At a robot's elbow the end of a servo motor would show between the covers of the upper arm and the forearm. This part hides it. The datum is the elbow axis, which runs across the arm.

- The servo's case is 36 mm wide along the axis and 20 mm deep, with 3 mm corner radii. It ends 10 mm below the axis.
- The part stays on the case and must come off when the servo is changed.
- The forearm's fork swings round it from 0 to 90°. Its inner faces are 22 mm to each side of the middle, and its crossbar passes 23 mm from the axis. Four screw heads stand 3 mm in from the crossbar, and the wrist servo's lead, 3.4 mm thick, passes between the case and one side of the fork.
- A bracket grips the case from 13.5 mm above the axis upward.
- There is no load but a visitor's finger.
- We use 1,200 a year.

Because the fork swings about the elbow axis, a half-round trough on the same axis looks alike at every angle. Its outside radius is 15.8 mm, which leaves 7 mm to the fork's crossbar and almost 5 mm to the screw heads on it. With a 2 mm wall the inside is 13.8 mm, and the case's rounded corners reach 12.9 mm.

The band is 36.4 mm wide at its foot, so it just covers the case's end and keeps almost 4 mm from each side of the fork, of which the wrist's lead needs 3.4 mm. Draft narrows it to 35.7 mm at its upper edges, where 0.1 mm of the case stays bare on each side. The band runs on 2 mm above the axis, far below the bracket.

Two thin ribs inside are cut to the case's end and locate the band on it. A dab of hot melt is enough to hold it, and lets go for service. I mould it in ABS with the open side toward the core; the ribs' flanks and the end faces have draft for that. The ribs are 1.2 mm thick where they meet the 2 mm wall, 60% of it, and thin to 0.8 mm at the axis. At 1.6 mm, 80% of the wall, they would leave sink marks on the outside. Their edges beside the case would drag on the core for 7 mm if they stood straight, so they lean back by half a degree. The play on each side of the case thus grows from 0.08 mm at its corners to 0.15 mm at the axis, which the hot melt takes up.

The model, in build123d:

```python
"""Elbow band. A trough over the end of the elbow servo, about the elbow's axis; two ribs sit on the servo's case."""

from build123d import *

LEFT, RIGHT = 1, -1  # the robot's own left is +x
SIDES = (LEFT, RIGHT)
BOND = 0.05
ELBOW_BAND = (36.4, 2)  # width, and how far it runs on above the axis
ELBOW_R = 15.8
SERVO_X = (-10, 30)
SERVO_W = 20
SERVO_H = 36

width, top = ELBOW_BAND
half, end = SERVO_W / 2 + BOND, SERVO_X[0] - BOND  # the case's end, with a glue line round it
with BuildPart() as rib:
    with BuildSketch(Plane.YZ) as profile:
        Circle(ELBOW_R - 1)
        with Locations((0, 0)):
            Rectangle(2 * ELBOW_R, ELBOW_R, align=(Align.CENTER, Align.MIN), mode=Mode.SUBTRACT)
        Polygon((-half, end), (half, end), (half + 0.1, 0), (-half - 0.1, 0), align=None, mode=Mode.SUBTRACT)  # opens upward, for draft
        fillet(profile.vertices().group_by(Axis.Y)[0], 3)
    extrude(amount=1, both=True)
    with BuildSketch(Plane.XZ):
        Trapezoid(1.25, ELBOW_R, 89.2, align=(Align.CENTER, Align.MAX))  # 1.2 thick at the wall, against sink marks
    extrude(amount=ELBOW_R, both=True, mode=Mode.INTERSECT)
with BuildPart() as band:
    for radius, mode in ((ELBOW_R, Mode.ADD), (ELBOW_R - 2, Mode.SUBTRACT)):
        with BuildSketch(Plane.YZ):
            Circle(radius)
            Polygon((-radius, 0), (radius, 0), (radius + 0.15, top), (-radius - 0.15, top), align=None)
            with Locations((0, top)):
                Rectangle(4 * radius, radius, align=(Align.CENTER, Align.MIN), mode=Mode.SUBTRACT)
        extrude(amount=width / 2, both=True, mode=mode)
    with BuildSketch(Plane.XZ):
        with Locations((0, -ELBOW_R - 1)):
            Trapezoid(width, 2 * ELBOW_R, 89, align=(Align.CENTER, Align.MIN))
    extrude(amount=2 * ELBOW_R, both=True, mode=Mode.INTERSECT)
    add([Pos(side * SERVO_H / 4, 0, 0) * rib.part for side in SIDES])

result = band.part
```
